Needed: the distance piece between two 70 mm steel plates on a robot's crank, so that a rod with nuts can draw them tight without bending them inward.

- The plates' inner faces are 106 mm apart, parallel, and already screwed to the crank lower down.
- A 40 mm rod passes through 41 mm holes in the plates and through this piece.
- The crank's top edge runs 42 mm below the rod's axis.
- The piece goes in sideways before the second plate is fitted.
- Load: the rod's clamping force, and 1.5 kN sideways when the robot starts and stops.
- It is in plain view on the painted arm, indoors.
- One per robot, 1,000 a year.

Its length has to match the crank's width between the plates, so both ends are faced to 106 mm on the lathe. Sawn ends alone would pull the plates out of parallel.

The outside diameter is the free choice. A wide ring keeps the plates from rocking on it, and the crank allows a radius of just under 42 mm. I take 78 mm in diameter, which leaves 3 mm above the crank's edge. The bore is 41 mm, like the holes in the plates, so the rod slides through.

That gives a wall of 18.5 mm and, inside the chamfers, an end face of 3,080 mm². Even a clamping force of 40 kN presses on it with only 13 MPa, so mild steel is enough. Edges have 1 mm chamfers, and the piece is painted with the arm's colour.

The model, in FreeCAD:

```python
"""Tie spacer."""

import FreeCAD as App
import Part
from FreeCAD import Vector

TAIL_HALF = 53
PIVOT_D = 40


def tube(inner, outer, z0, z1, edge=0.5):
    """A plain ring, chamfered at its four rims."""
    base = Vector(0, 0, z0)
    ring = Part.makeCylinder(outer, z1 - z0, base).cut(Part.makeCylinder(inner, z1 - z0, base))
    rims = [e for e in ring.Edges if isinstance(e.Curve, Part.Circle)]
    return ring.makeChamfer(edge, rims)


result = tube(PIVOT_D / 2 + 0.5, 39, -TAIL_HALF, TAIL_HALF, 1)
Part.show(result)
```
